- Doubles the wall at the front end of a thin actuator tube on a worn arm support, where people grip and knock it.
- Tube: 48 mm outside, 0.8 mm wall. Datum is its front end.
- An end cap of the same diameter continues 7 mm past that end. The joint between them should be covered.
- One M4 button screw, 4 mm behind the end, passes through this part and the tube into the cap.
- Directly opposite the screw, a mounting post 18 mm wide sits on the tube and must stay clear.
- No joint force passes through it.
- It must come off without dismounting the tube.
- Ten a year.

With no joint force to carry, 1 mm sheet is enough, and it more than doubles the tube's 0.8 mm wall. I cut the blank from 5052 on the laser and roll it to the tube's 48 mm.

The sleeve wraps 300°. The 60° gap is 24 mm across at the tube, which leaves 3 mm on each side of the post. Because it reaches well past half way round, it stays on the tube by itself, slides off forwards once the rope's idler and its guard are removed, and needs only the one cap screw to locate it.

It is 48 mm long: 46 mm back along the tube and 2 mm forward over the joint with the cap. Three staggered rows of 6 mm holes, 26 in all, are pierced in the same laser cut.

The part in FreeCAD (millimetres):

```python
"""Nose sleeve."""

import math
import FreeCAD as App
import Part
from FreeCAD import Vector

CLEAR = {2.5: 2.9, 3: 3.4, 4: 4.5, 5: 5.5, 6: 6.6}
HOUSING_D = 48
CAP_SCREW_IN = 4  # from the end of the housing
SLEEVE_LENGTH = 46
SLEEVE_T = 1
SLEEVE_GAP = 60


def polar(r, angle, z=0):
    return Vector(r * math.cos(math.radians(angle)), r * math.sin(math.radians(angle)), z)


def arc(r, first, last):
    return Part.Arc(*(polar(r, a) for a in (first, (first + last) / 2, last))).toShape()


def sector(inner, outer, first, last):
    """Part of a ring, between two angles."""
    return Part.Face(Part.Wire([
        arc(outer, first, last),
        Part.makeLine(polar(outer, last), polar(inner, last)),
        arc(inner, first, last),
        Part.makeLine(polar(inner, first), polar(outer, first)),
    ]))


def radial_hole(d, angle, z):
    """A cutter through the sleeve's wall, square to the housing's axis."""
    return Part.makeCylinder(d / 2, 4, polar(HOUSING_D / 2 - 2, angle, z), polar(1, angle))


def housing_sleeve(length, proud):
    """A bright doubler round an end of the elbow's housing; z = 0 is that end, and the gap faces the post."""
    r = HOUSING_D / 2
    profile = sector(r, r + SLEEVE_T, SLEEVE_GAP / 2 - 180, 180 - SLEEVE_GAP / 2)
    profile.translate(Vector(0, 0, -length))
    sleeve = profile.extrude(Vector(0, 0, length + proud))
    return sleeve.cut(radial_hole(CLEAR[4], 0, -CAP_SCREW_IN))


holes = [
    radial_hole(6, a, z)
    for row, z in enumerate((-14, -25, -36))
    for a in range(-120 + 15 * (row % 2), 121, 30)
]

result = housing_sleeve(SLEEVE_LENGTH, 2).cut(holes)
Part.show(result)
```
